Locks a sliding depth stake on a garden tiller; the user pulls it out by hand, gloves on, and a spring returns it. Distances run along the pin from the stake's middle plane.

- Stake: 6 mm thick, with 12 mm holes.
- Guide ear: 3.5 to 7.5 mm, hole 8.8 mm.
- Bracket ears: 8 to 11 mm and 65 to 68 mm, holes 8.5 mm, 20 mm above a sheet-metal hood.
- A compression spring of 9.6 mm bore between the bracket ears pushes toward the stake, through a washer of 8.4 mm bore. The pin needs something for it to push on, and a stop in the home position.
- The pull is 10 mm; the pin must free the stake yet stay in the guide ear. The washer, 2 mm thick and 24 mm wide, ends the pull on a bracket nut whose near side is 26 mm from the stake's middle.
- Load: up to 1 kN along the stake.
- Mud and rain. 12,000 a year, two per machine.

An 8 mm rod fits all the ears. Its tip reaches 5 mm past the stake's middle, so it goes right through the 6 mm stake. Pulled 10 mm, it clears the stake by 2 mm and still has 2.5 mm in the guide ear, so it finds its way back.

If play lets the load fall on the first bracket ear, the lever is 9.5 mm: 1 kN gives 9.5 Nm on 50 mm³, or 190 MPa. S235 carries that in the full rod, but not at the cross hole described below. The moment there is still 9 Nm, and nothing keeps the rod from turning until the hole faces the load, which leaves only 22 mm³: 410 MPa, against a yield point of 235 MPa. In S235 the pin could bend there, so it is made of C45, hardened and tempered to a yield point of at least 490 MPa, 1.2 times that stress.

A 3 mm cross hole, 12.5 mm from the stake's middle, takes a cross pin. The cross pin rests on the first bracket ear when the latch is home, and the spring pushes on it through the washer. It goes in after the rod has been threaded through ears and spring, so the rod needs no collar.

The outer end turns up at 84 mm into a 32 mm leg for a gloved finger, with a 10 mm bend radius. The rod is bent hot, cross-drilled, hardened and tempered, and zinc-plated.

CAD program (OpenSCAD, mm):

```openscad
// Latch pin.

$fn = 96;

ROD_D = 8;  // the rod's diameter
ROD_BEND = 10;  // the bend radius of its middle line
LATCH_IN = 8;
LATCH_OUT = 68;
LATCH_T = 3;
LATCH_STOP = LATCH_IN + LATCH_T + 1.5;

eps = 0.01;

module rod() {
    bend_x = LATCH_OUT + 16 - ROD_BEND;

    translate([-5, 0, 0])
        rotate([0, 90, 0])
            cylinder(d = ROD_D, h = bend_x + 5 + eps);

    translate([bend_x, 0, ROD_BEND])
        rotate([90, 0, 0])
            rotate_extrude(angle = -90)
                translate([ROD_BEND, 0])
                    circle(d = ROD_D);

    translate([LATCH_OUT + 16, 0, ROD_BEND - eps])
        cylinder(d = ROD_D, h = 32 - ROD_BEND + eps);
}

// The rod is weakest at this hole, which is why it is C45, hardened and tempered
module bore() {
    translate([LATCH_STOP, 0, 0])
        rotate([90, 0, 0])
            cylinder(d = 3, h = 10, center = true);
}

difference() {
    rod();
    bore();
}
```
